Before a mains plug's soft body is moulded, its three brass pins must be held in position as one insert, at x ±7, z −2 and x 0, z +2 mm, and stay there under a 50 N push or pull on any one of them at 70 °C. Taking the plug's rim as datum, each pin has a 2 × 4 mm shank running forward, a round collar 4.8 mm across from 19.5 to 20.5 mm, and a 2.6 mm round lug back to 27.5 mm that is later crimped on a stranded core by dies closing from above and below. The plug's recess ends at 17 mm, the body round the insert measures 25.4 × 16 mm with 5.5 mm corner radii and should keep at least 1 mm of cover in front and all round, and 500,000 a year are wanted.

Moulding the plate round the pins traps each collar from both sides, which pressing pins into a finished plate would not. Flame-retardant polyamide 6 does this in one shot.

The plate is 21 × 12.6 mm and 3 mm thick, from 18.5 to 21.5 mm, so 1 mm of plastic lies before and behind every collar. A 50 N pull bears on the collar's face less the shank, 18.1 − 8 = 10 mm², or 5 MPa. The body keeps about 1.5 mm of cover in front and at the plate's lower corners, and more elsewhere round it.

Two upright fences, 1.8 mm thick and 9 mm high, stand midway between the lugs and run 3 mm past their ends, to keep stray strands from the next pole. They leave 5.2 mm between them for the crimp dies, and the lugs stay open above and below. The fences have 1° of draft for release.

The model, in build123d:

```python
"""Pin carrier. Plate moulded round the pins' collars; the lugs stay open above and below for the crimp dies"""

from math import pi, radians, sqrt, tan
from build123d import *

POLE_PITCH, EARTH_OFFSET = 14, 4
PIN_T, PIN_W, PIN_L, EARTH_LEAD = 2, 4, 12, 3
RECESS_L = 17
KEY_R = 1.2
POLES = [(-POLE_PITCH / 2, -EARTH_OFFSET / 2), (POLE_PITCH / 2, -EARTH_OFFSET / 2), (0, EARTH_OFFSET / 2)]
SEATS = [Pos(x, 0, z) for x, z in POLES]
DRAFT = 1
PARTING_R = 15
SKIN = 1.5  # PVC in front of the carrier
CRIMP_D = 0.95
TIP_L, TIP_BEVEL = 1.2, 0.5
COLLAR_D, COLLAR_T, LUG_D, LUG_BORE, LUG_L, BORE_L, CRIMP_L = 4.8, 1, 2.6, 1.4, 6, 4, 3
CARRIER_W, CARRIER_H, CARRIER_BEVEL, CARRIER_R, CARRIER_T = 21, 12.6, 4.5, 2.5, 3
FENCE_T, FENCE_W, FENCE_L = 1.8, 9, 9
CRIMP_AF = sqrt(pi * (LUG_D**2 - LUG_BORE**2 + CRIMP_D**2) / sqrt(12))  # the hexagon holds the lug's brass and the squeezed copper
CARRIER_Y = RECESS_L + SKIN
COLLAR_Y = CARRIER_Y + (CARRIER_T - COLLAR_T) / 2
LUG_Y = CARRIER_Y + CARRIER_T
LUG_END = LUG_Y + LUG_L


def across(y):
    """The plane across an end at y; its normal points to the mating face."""
    return Plane.XZ.offset(-y)


def outline(w, h, r, bevel=0, bevel_r=KEY_R):
    """Section with flanks drafted from the parting at mid height, and two keying bevels if asked for."""
    x, lean = w / 2, tan(radians(DRAFT))
    top = [(x - (h / 2 - bevel) * lean, h / 2 - bevel), (x - bevel, h / 2)] if bevel else [(x - h / 2 * lean, h / 2)]
    half = [(x - h / 2 * lean, -h / 2), (x, 0), *top]
    with BuildSketch() as section:
        Polygon(*half, *[(-u, v) for u, v in reversed(half)], align=None)
        fillet([v for v in section.vertices() if v.Y > 1], bevel_r if bevel else r)
        fillet([v for v in section.vertices() if v.Y < 0.01 - h / 2], r)
        fillet([v for v in section.vertices() if abs(v.Y) < 0.01], PARTING_R)
    return section.face()


def fences(y):
    """A wall between each two crimps, against stray strands; the two also divide the thick PVC of the grip."""
    with BuildPart() as part:
        with BuildSketch(across(y)), GridLocations(POLE_PITCH / 2, 0, 2, 1):
            RectangleRounded(FENCE_T, FENCE_W, 0.5)
        extrude(amount=-FENCE_L, taper=DRAFT)
    return part.part


def make_pin(length=PIN_L, crimped=True):
    """Flat pin with a bevelled tip."""
    tip, crimp_l = RECESS_L - length, CRIMP_L if crimped else 0
    with BuildPart() as pin:
        with BuildSketch(across(COLLAR_Y)):
            Rectangle(PIN_T, PIN_W)
        extrude(amount=COLLAR_Y - tip)
        end = faces().sort_by(Axis.Y)[0]
        chamfer(end.edges(), TIP_BEVEL, TIP_L, reference=end)
        for d, y in ((COLLAR_D, COLLAR_Y + COLLAR_T), (LUG_D, LUG_END - crimp_l)):
            with BuildSketch(across(COLLAR_Y)):
                Circle(d / 2)
            extrude(amount=COLLAR_Y - y)
        with BuildSketch(across(LUG_END)):
            Circle(LUG_BORE / 2)
        extrude(amount=BORE_L, mode=Mode.SUBTRACT)
        if crimped:
            with BuildSketch(across(LUG_END)):
                RegularPolygon(CRIMP_AF / 2, 6, major_radius=False)
                Circle(CRIMP_D / 2, mode=Mode.SUBTRACT)
            extrude(amount=CRIMP_L)
    return pin.part


def pins(crimped=True):
    """Line, neutral and earth pin in their places."""
    return [seat * make_pin(length, crimped) for seat, length in zip(SEATS, (PIN_L, PIN_L, PIN_L + EARTH_LEAD))]


def carrier_blank():
    with BuildPart() as blank:
        extrude(across(CARRIER_Y) * outline(CARRIER_W, CARRIER_H, CARRIER_R, CARRIER_BEVEL), amount=CARRIER_T, dir=(0, 1, 0))
        add(fences(LUG_Y))
    return blank.part


with BuildPart() as carrier:
    add(carrier_blank())
    add(pins(), mode=Mode.SUBTRACT)

result = carrier.part
```
